One closed side of an outdoor switchgear cabinet, with a door hinged at either end. Measure x from the middle of the side, y inward from the outer face, z from the pad (mm).
- It fills the height between the base at z 70 and the roof frame at z 1,449.
- Doors: their edges lie at y 26 and their rims end at x ±963.5. The jambs behind them, at x ±962, must cover those edges.
- Hinges: on both jambs at z 238, 755 and 1,272, each with two M6 screws from inside, 18 above and below, at y 14. A leaf weighs about 45 kg, with its centre 508 from the hinge pin.
- Two rails, 50 high, lie inside at z 98 and 1,421, with their inner faces at y 59. When the cabinet is lifted, its inner frame hangs on them with 1.3 kN at each of four ties.
- That frame begins at y 67; the cabinet is lowered over it.
- Rain, vandals, -30 to 40 °C.
- 300 a year.

Wall and door jambs can be one sheet. I cut 3 mm S235 by laser and fold all four edges inward, which gives a pan of 1,924 x 1,379 mm. It is welded between base and roof frame and painted with them.

Bend reliefs alone would leave a 6.5 mm square opening in each corner of the outer face, where rain and a vandal's wire get in. So I weld all four corners shut over their full depth of 59 mm, with a copper block behind the opening, and grind them flush. This is done before the wall goes between base and roof frame, as it must fit flat against both, and the doors' rims clear the jambs by only 1.5 mm.

The folds are 59 mm deep. At the ends they are the jambs and reach 33 mm behind the doors' edges. They also hold the rails flush with their own edge, and leave 8 mm to the inner frame as the cabinet comes down.

A leaf pulls on its top hinge with 45 x 9.81 x 508/1,034 = 217 N, which two M6 screws carry easily. Their 6.6 mm holes begin less than 5 mm from the bend, so they are drilled after bending, which would otherwise pull them out of shape. The screw heads are inside, where a vandal can't reach them.

Lifting puts 4 x 1.3 = 5.2 kN into the sheet. Over 1,924 x 3 mm² that is 0.9 MPa. The load hangs on the rails' inner faces, 57.5 mm from the middle of the sheet, so it also bends the sheet with 5.2 x 57.5 = 299 N m. If the flat sheet took all of that without its folds, it would see 299,000/(1,924 x 3²/6) = 104 MPa. Together that is about 105 MPa, less than half of the 235 MPa at which S235 yields.

The part in OpenSCAD (millimetres):

```openscad
// Side wall. It lies on its outer face, with y up and z inward; the origin is in the middle of that face, 759.5 above the pad.

$fn = 96;

SHEET = 3;
CLEAR_M6 = 6.6;  // clearance hole for the thread
HALF = 1016;  // half the footprint, both ways
SILL_H = 70;
HEADER_H = 75;
EAVES = 1524;
HEADER_Z = EAVES - HEADER_H;
DOOR_DEPTH = 54;
JAMB_X = HALF - DOOR_DEPTH;
WALL_DEPTH = 59;
DOOR_Z = (HEADER_Z + SILL_H) / 2;
HINGE = [1006, 1004];
HINGE_Z = [238, 755, 1272];
HINGE_BOLTS = [-18, 18];
eps = 0.1;

// Extrudes a section of x and z along y, centred on y = 0.
module run(length) {
    rotate([90, 0, 0])
        linear_extrude(height = length, center = true)
            children();
}

// A trough section with its two lower corners rounded about centres at bend.
module trough(a, top, bend, r) {
    hull() {
        for (s = [-1, 1])
            translate([s * (a - bend), bend])
                circle(r);
        translate([-(a - bend + r), bend])
            square([2 * (a - bend + r), top - bend]);
    }
}

// A solid that has a trough's section both ways.
module tub(length, width, top, bend, r) {
    intersection() {
        run(width + eps)
            trough(length / 2, top, bend, r);
        rotate([0, 0, 90])
            run(length + eps)
                trough(width / 2, top, bend, r);
    }
}

// A sheet t thick on z = 0, its four edges folded up at inside radius r, its corners welded shut and ground flush.
module pan(length, width, depth, t, r) {
    difference() {
        tub(length, width, depth, t + r, t + r);
        tub(length, width, depth + eps, t + r, r);
    }
}

difference() {
    pan(2 * JAMB_X, HEADER_Z - SILL_H, WALL_DEPTH, SHEET, SHEET);

    // hinge bolts
    for (z = HINGE_Z, d = HINGE_BOLTS)
        translate([0, z + d - DOOR_Z, HALF + 2 - HINGE[1]])
            rotate([0, 90, 0])
                cylinder(d = CLEAR_M6, h = 2 * (JAMB_X + eps), center = true);
}
```
